Three pulleys and their belts run on the outside of a mower's side plate and need covering.

Origin is the rotor axis, x rearward, z up, in mm. With belts on, the wheels measure 132 at (0, 0), 119 at (220, 242) and 119 at (186, 52). The last is a tensioner that can move 30 further, down and rearward at 42 degrees. Belts and wheels lie 39 to 89 off the plate, and bolt heads reach 96.

Three posts stand on the plate at (49, 88), (142, 194) and (100, 22). They are 105 long and tapped M8 at the outer end. The ground can come up to z = -154. The plate does not back the whole belt loop: from the lower rear its edge runs through (184, -50), (256, 0), (256, 160), (296, 200), (296, 258), (268, 297), (165, 297), (160, 256), (124, 240) and (124, 180), then forward along z = 180. From the rotor axis down to its lower edge the plate has a slot 40 wide, centred on x = 0 and closed at the inner face, so it is 6 deep. A skid's tab, 6 thick, lies on the plate and reaches up to about (110, -55).

Belts are changed in the field, so it has to come off with one tool. Clippings that get in must drop out. It will be knocked against trees. 300 a year.

The posts set the depth: a cover seated on them has its inner face 105 mm off the plate, about 9 mm beyond the bolt heads. Three M8 screws release it.

It is a folded pan of 2 mm DC01, laser-cut as one blank. The outline has nine straight sides that follow the belt loop closely, so little sticks out to catch on trees. Every side folds inward 100 mm. The flanges stop about 0.4 mm apart at the corners. Left unjoined, each would take a knock alone: about 100 N at its free edge would bend the one below the rotor's pulley for good. So the nine corner seams are welded over their full height before painting.

Finger reach sets the flanges' depth. At 95 mm they would end 12 mm short of the side plate, and that gap fails: a 12 mm slot calls for 100 mm to the danger (ISO 13857), and the belts would be 27 mm from it. A depth of 100 mm leaves a 7 mm slot, which calls for 20 mm, with the belts 32 mm away. The spare millimetre is for folding errors, as a slot over 8 mm calls for 80 mm. The long lower flange passes 1 mm above the skid's tab.

At the plate's slot below the rotor a straight edge would leave the gap 6 mm wider, which lets a finger in. The flange there has a tongue 6 mm deeper than the rest, from x = -18 to 18, which brings the gap back to 7 mm.

The side plate also stops short of the cover, by up to 42 mm at the rear and 71 mm at the upper front, and a hand can reach the belts from behind. The cover can't close these openings, so the plate's designer is asked to extend it to the cover's outline wherever it falls short: through (196, -42), (238, -33), (290, 16), (308, 262), (262, 316), (190, 324) and (59, 180). The mower must not run with a plate that lacks this.

Only clippings next to the plate fall out through the gap. The lower flanges are level across the machine, and left whole they would hold the rest on a shelf 98 mm deep. So the long lower flange has five rows of thirteen 8 mm round holes, from its front corner back. A row leaves about 117 mm of metal, more than the whole flange below the rotor's pulley has. Such holes call for 5 mm to the belts, and at least 8 mm remain. Whether wet clippings pass them has to be tried. The flange below the rotor's pulley can have none, as the belt is too close, and may still hold some clippings.

The tensioner keeps about 6 mm at the end of its travel. The tightest place is below the rotor's pulley, where the belt passes about 3 mm from the flange, so a dent there must be straightened before running.

The model, in CadQuery:

```python
"""Side guard. Origin on the rotor axis, at the cover's outer face; X rearward, Y up (the brief's z), Z inward to the side plate."""

import math
import cadquery as cq

CLEAR = {3: 3.4, 4: 4.5, 5: 5.5, 6: 6.6, 8: 9, 10: 11, 12: 13}
COVER_T = 2
COVER_R = 2
SIDE_GUARD = [(-72, 36), (-82, -5), (-55, -60), (20, -78), (238, -33), (290, 16), (308, 262), (262, 316), (190, 324)]
SIDE_GUARD_DEPTH = 100  # ends 7 short of the side plate, against fingers
GUARD_POSTS = [(49, 88), (142, 194), (100, 22)]
TONGUE = (38, 75, 6)  # from and to along the flange below the rotor, and how much deeper; it covers the side plate's slot
DROP_D, DROP_HOLES = 8, [(12 + 16 * k, 16 + 16 * row) for k in range(13) for row in range(5)]  # clippings fall out through the long lower flange


def polar(radius, angle, centre=(0, 0)):
    return centre[0] + radius * math.cos(math.radians(angle)), centre[1] + radius * math.sin(math.radians(angle))


def heading(a, b):
    return math.degrees(math.atan2(b[1] - a[1], b[0] - a[0]))


def corner(before, at, after, first, second):
    """Where two edges meet once they are moved to their left by first and second."""
    a, b = math.radians(heading(before, at)), math.radians(heading(at, after))
    slide = (first * math.cos(b - a) - second) / math.sin(b - a)
    return at[0] - first * math.sin(a) + slide * math.cos(a), at[1] + first * math.cos(a) + slide * math.sin(a)


def flange(start, end, height, wings, t=COVER_T, r=COVER_R):
    """Folds a flange up from the edge start to end; wings lengthen it past the bend to close a corner."""
    length, way = math.dist(start, end), heading(start, end)
    section = cq.Plane(origin=(*end, 0), xDir=(*polar(1, way - 90), 0), normal=(*polar(1, way + 180), 0))
    bend = (
        cq.Workplane(section)
        .moveTo(-1, 0)
        .lineTo(0, 0)
        .tangentArcPoint((r + t, r + t), relative=False)
        .lineTo(r + t, height)
        .lineTo(r, height)
        .lineTo(r, r + t)
        .tangentArcPoint((0, t), relative=False)
        .lineTo(-1, t)
        .close()
        .extrude(length)
    )
    wing = (
        cq.Workplane(section)
        .workplane(offset=-wings[1])
        .moveTo(r, r + t)
        .rect(t, height - r - t, centered=False)
        .extrude(length + wings[0] + wings[1])
    )
    return bend.union(wing)


def pan(points, height, t=COVER_T, r=COVER_R):
    """A sheet of that outline with a flange of that height on every edge."""
    count = len(points)
    base = [corner(points[k - 1], points[k], points[(k + 1) % count], r + t, r + t) for k in range(count)]
    body = cq.Workplane("XY").polyline(base).close().extrude(t)
    for k in range(count):
        a, b = base[k], base[(k + 1) % count]
        way, wings = heading(a, b), []
        for other in (k - 1, (k + 1) % count):
            turn = math.radians(heading(base[other], base[(other + 1) % count]) - way)
            wings.append(t / 2 + r * abs(math.tan(turn / 2)) - 0.2)
        body = body.union(flange(polar(t / 2, way, a), polar(-t / 2, way, b), height, wings, t, r))
    return body


def flange_face(k):
    """The outer face of the flange that leaves corner k: X along it, Y inward to the side plate, Z out of the cover."""
    way = heading(*SIDE_GUARD[k:k + 2])
    return cq.Plane(origin=(*SIDE_GUARD[k], 0), xDir=(*polar(1, way), 0), normal=(*polar(1, way - 90), 0))


guard = pan(SIDE_GUARD, SIDE_GUARD_DEPTH)  # the nine corner seams are welded over their full height before painting

tongue = (
    cq.Workplane(flange_face(2))
    .moveTo(TONGUE[0], SIDE_GUARD_DEPTH - 1)
    .rect(TONGUE[1] - TONGUE[0], TONGUE[2] + 1, centered=False)
    .extrude(-COVER_T)
)
drop_holes = (
    cq.Workplane(flange_face(3))
    .workplane(offset=1)
    .pushPoints(DROP_HOLES)
    .circle(DROP_D / 2)
    .extrude(-COVER_T - 2)
)
post_holes = (
    cq.Workplane("XY")
    .workplane(offset=-1)
    .pushPoints(GUARD_POSTS)
    .circle(CLEAR[8] / 2)
    .extrude(COVER_T + 2)
)

result = guard.union(tongue).cut(drop_holes).cut(post_holes)
```
